I need the conductor that holds a sensor's electrode and brings its signal out of a vacuum chamber.

Zero is the electrode's front face. The electrode is a nickel alloy disc 1.4 mm thick with a 2.55 mm hole; its front is ground after fitting. Soda-lime glass is fused round the conductor from 3.1 to 7.1 mm, 6 mm across outside, within a nickel alloy collar that shrinks onto it as it cools, and must stay tight through a 200 °C bake. The chamber's outer face is at 8.35 mm. Beyond it a 0.5 mm copper wire arrives on the axis and has to be soldered on. A screen lies across at 16.1 mm.

When the gauge is overpressured, the electrode is pushed towards the glass with 118 N. It must not shift. We use 6,000 a year.

Glass, push and solder each settle something here. Ferritic 430 expands close to soda-lime glass but slightly more, so as it cools it pulls a little away from the glass. The collar shrinks further still, and its squeeze outweighs that pull and keeps the fused joint tight.

The stem is 2.5 mm wire, 10.5 mm long. It fills the electrode's hole with 0.05 mm to spare, and its end is ground with the electrode's face. A shoulder 4.8 mm across and 0.8 thick starts at 1.4 mm, so the 118 N pushes the disc against metal and the weld only keeps it there. Allowing for the 0.2 mm rounded edges, the bearing pressure is about 118 / 10 = 12 MPa.

The shoulder takes about 3 mm of wire, 1.2 diameters, so it is cold headed in one blow. It ends 0.9 mm short of the glass.

The outer end stands 2.15 mm outside the chamber. A drilled hole, 0.6 mm across and 2 deep, holds the wire for soldering, and this end is nickel plated after fusing so that solder wets it.

The model, in OpenSCAD:

```openscad
// Feedthrough pin.

$fn = 96;

ELECTRODE_T = 1.4;
STEM_D = 2.5;
STEM_L = 10.5;
STEM_HEAD = 4.8;
STEM_HEAD_T = 0.8;
STEM_HEAD_R = 0.2;
LEAD_HOLE = 0.6;
LEAD_DEEP = 2;
eps = 0.01;

// Disc with both rims rounded
module head() {
    rotate_extrude()
        hull() {
            square([STEM_HEAD / 2 - STEM_HEAD_R, STEM_HEAD_T]);
            for (y = [STEM_HEAD_R, STEM_HEAD_T - STEM_HEAD_R])
                translate([STEM_HEAD / 2 - STEM_HEAD_R, y])
                    circle(r = STEM_HEAD_R);
        }
}

module pin() {
    difference() {
        union() {
            translate([0, 0, ELECTRODE_T])
                head();
            cylinder(d = STEM_D, h = STEM_L);
        }
        translate([0, 0, STEM_L - LEAD_DEEP])
            cylinder(d = LEAD_HOLE, h = LEAD_DEEP + eps);
    }
}

pin();
```
